Three cranks swirl a warm steel tray on a 2 mm circle at 1,200 rpm, and each drives it through a bearing holder under the tray. Taking the tray's underside as z 0, the holder locates in a 22 mm hole in the 1.5 mm sheet, between two 3.4 mm holes 30 mm apart, and carries an 8 x 19 x 6 mm ball bearing whose upper face is at z 0.5; a 12 mm washer and a screw on the crank must be reachable from above. Throw errors and heat can put the bearing 0.1 mm off centre, which must not jam the cranks, and one holder may see the full 19 N of rotating force. Room is 38 mm in diameter, from z -9 to z 4. With three in each shaker, we need 4,500 a year.

A tight bearing seat would make three cranks fight over 0.1 mm. The bore is therefore 19.3 mm, and the bearing floats by 0.15 mm all round in a 19 x 2 mm O-ring at its mid-height. The groove is 22.4 mm across, which squeezes the 2 mm cord to 1.7 mm, or 15%. The ring centres the bearing but lets it give.

A lip with a 16 mm bore stops the bearing above and still passes the washer and screwdriver. A circlip groove, 20 mm across, holds it from below.

The cup is turned from 6061 aluminium, which keeps the shaken mass low. Spigot, bore and grooves are cut in one chucking, so they share an axis. The spigot has 0.04 mm of play in the tray's hole and does the locating; two M3 threads in the 36 mm body only clamp. The body ends at z -8.1, just below the circlip.

The model, in CadQuery:

```python
"""Crank cup."""

import cadquery as cq


def both_sides(*points):
    return [(side * x, y) for x, y in points for side in (-1, 1)]


RACE_D = 19
RACE_W = 6
FLANGE_D, FLANGE_SCREWS, SPIGOT_PLAY = 36, both_sides((15, 0)), 0.04  # the spigot locates, two screws hold
LIP_D = 16
CUP_SEAT, CUP_TOP, CUP_ROOF, CUP_FOOT, CUP_BORE = 22, 3, 0.5, -8.1, RACE_D + 0.3
CORD_GROOVE = 22.4
CORD_W = 2.65
CIRCLIP_GROOVE = 20
CIRCLIP_W = 1.1
CORD_Z, CIRCLIP_Z = CUP_ROOF - RACE_W / 2, CUP_ROOF - RACE_W - CIRCLIP_W


def turned(*points):
    """A solid of revolution about z, from its (radius, z) outline."""
    return cq.Workplane("XZ").polyline(points).close().revolve(360, (0, 0, 0), (0, 1, 0))


spigot, body, bore, lip = (CUP_SEAT - SPIGOT_PLAY) / 2, FLANGE_D / 2, CUP_BORE / 2, LIP_D / 2
cup = turned((bore + 0.3, CUP_FOOT), (body, CUP_FOOT), (body, 0), (spigot, 0), (spigot, CUP_TOP - 0.5), (spigot - 0.5, CUP_TOP), (lip, CUP_TOP),
             (lip, CUP_ROOF), (bore, CUP_ROOF), (bore, CUP_FOOT + 0.3))
for d, width, z in ((CORD_GROOVE, CORD_W, CORD_Z - CORD_W / 2), (CIRCLIP_GROOVE, CIRCLIP_W, CIRCLIP_Z)):
    cup = cup.cut(cq.Workplane("XY", origin=(0, 0, z)).circle(d / 2).extrude(width))
cup = (
    cup.copyWorkplane(cq.Workplane("XY", origin=(0, 0, CUP_TOP)))
    .pushPoints(FLANGE_SCREWS)
    .hole(3)  # M3
)

result = cup
```
